A 30 mm cable conduit crosses the top of a robot's elbow and works to and fro there as the arm moves. It would rub through the paint of the aluminium pad below it, so this part lies between them. The pad is flat, 62 by 43 mm, with two M5 threads 44 mm apart along its length. The conduit crosses midway between the threads. A bought strap with feet 56 mm long and 11 mm wide holds it down, on the same two screws. The load is a few newtons of cable pull, in a shop with metal dust. One goes on each robot, 300 a year.

A wear plate under a strap needs only a hard flat face and two holes. Laser-cut steel sheet gives both without further machining. It is tumbled, so that no sharp edge works into the conduit, and powder-coated.

At 60 by 28 mm it covers the strap's 56 mm feet and stays just inside the pad's edges. The width gives the conduit 28 mm to lie on, of which the strap holds 11. Corners are rounded to 5 mm.

The two 5.5 mm holes stand 44 mm apart, so the strap's own screws hold the plate and it needs none of its own. The sheet is 3 mm thick, which keeps it flat between the screws.

CAD program (CadQuery, mm):

```python
"""Saddle plate."""

import cadquery as cq

CLEAR = {3: 3.4, 4: 4.5, 5: 5.5, 6: 6.6, 8: 9, 10: 11, 12: 13.5}
SHEET = 3.04
SADDLE_SPAN = 44


def make_saddle_plate():
    return (
        cq.Workplane("XY")
        .rect(SADDLE_SPAN + 16, 28)
        .extrude(SHEET)
        .edges("|Z")
        .fillet(5)
        .cut(
            cq.Workplane("XY")
            .pushPoints([(way * SADDLE_SPAN / 2, 0) for way in (-1, 1)])
            .circle(CLEAR[5] / 2)
            .extrude(SHEET)
        )
    )


result = make_saddle_plate()
```
